- Twelve a year, for a dry camera housing behind a clear dome.
- Holds two bullet cameras, each 22 mm across, 52 mm long and 45 g, side by side and looking the same way. It tilts them 45 degrees either way.
- Datum: the middle of the tilt axis.
- A 6 mm shaft enters from each side along the axis and ends 26 mm from the middle. One drives, the other reads the angle; neither may slip in normal use.
- The cheeks that carry the shafts stand 36 mm from the middle on each side.
- At mid-travel a 3 mm stop pin on each side lies 20.5 mm straight behind the axis and reaches in to 30 mm from the middle.
- The drive is rated at 1.5 N m and can give 2 N m at its peak. Cameras must come out for exchange.

A block of 36 × 70 × 24 mm does it all, milled from 6061. At 70 mm wide it leaves 1 mm to each cheek and overlaps the stop pins by 5 mm.

Two bores of 22.2 mm, 25 mm apart, take the cameras with a 2.8 mm web between them. The cameras then end 23.5 mm from the middle, just short of the shafts. Held at mid-length they balance about the axis, so the drive turns only friction and wires.

An M4 set screw from the side clamps each camera, and an M3 from the front clamps each shaft. All come out with a hex key.

The flat back, 12 mm behind the axis, is the stop face. It meets a pin at arccos(13.5 / 20.5) = 49 degrees, just past the working travel. If the drive runs into the stop at its peak of 2 N m, the M3 screw may slip on its shaft; that is to be tested.

The part in OpenSCAD (millimetres):

```openscad
// Camera cradle.

$fn = 96;

eps = 0.5;

SIDES = [-1, 1];
CRADLE = [36, 70, 24];
CAMERA_Y = 12.5;
CAMERA_D = 22;

module through(d, depth) {
    translate([0, 0, -depth])
        cylinder(d = d, h = depth + eps);
}

difference() {
    cube(CRADLE, center = true);

    for (s = SIDES) {
        // Camera bores
        translate([0, s * CAMERA_Y, CRADLE[2] / 2])
            through(CAMERA_D + 0.2, CRADLE[2] + 1);

        // Axles, from each end into the camera bore
        translate([0, s * CRADLE[1] / 2, 0])
            rotate([-s * 90, 0, 0])
                through(6, CRADLE[1] / 2 - CAMERA_Y);

        // Camera grub screws
        translate([CRADLE[0] / 2, s * CAMERA_Y, 0])
            rotate([0, 90, 0])
                through(4, CRADLE[0] / 2);

        // Axle grub screws
        translate([0, s * (CRADLE[1] / 2 - 5), CRADLE[2] / 2])
            through(3, CRADLE[2] / 2);
    }
}
```
